A black robot vacuum cleaner needs one silver accent across its top, 200,000 a year. It lies in a flat seat 0.5 mm deep that runs from 36.9 to 47.4 mm ahead of the body's centre and is open at both ends, where the round deck stops at a radius of 91 mm; behind it, the front edge of a lift-off lid stands 37.2 mm ahead of centre, just above the seat. Fingers and dusters rub over it, and it must neither catch them nor touch the lid.

The accent carries no load, so I cut it from self-adhesive PET film on a steel-rule die; no moulding has to be painted or plated. The film is 0.25 mm thick in a 0.5 mm seat, so its face lies 0.25 mm below the deck and a duster passes over the edges.

It is 9.6 mm wide, from 37.6 to 47.2 mm ahead of centre. That leaves 0.2 mm at the front of the seat for placing it, and 0.4 mm to the lid's edge. The ends follow a circle of 90.5 mm radius, concentric with the deck, and stop about 0.5 mm short of its edge, so the film doesn't overhang. The longer edge comes to about 164 mm. The corners have a radius of 0.5 mm, because a sharp film corner is the first place to peel.

The model, in CadQuery:

```python
"""Strip."""

import cadquery as cq

BODY_R = 100
DECK_R = 91
STRIP_Y = -42.4
STRIP_W = 9.6
STRIP_T = 0.25

band = (
    cq.Workplane("XY")
    .center(0, STRIP_Y)
    .rect(2 * BODY_R, STRIP_W)
    .extrude(STRIP_T)
)

strip = (
    cq.Workplane("XY")
    .circle(DECK_R - 0.5)
    .extrude(STRIP_T)
    .intersect(band)
    .edges("|Z")
    .fillet(0.5)
)

result = strip
```
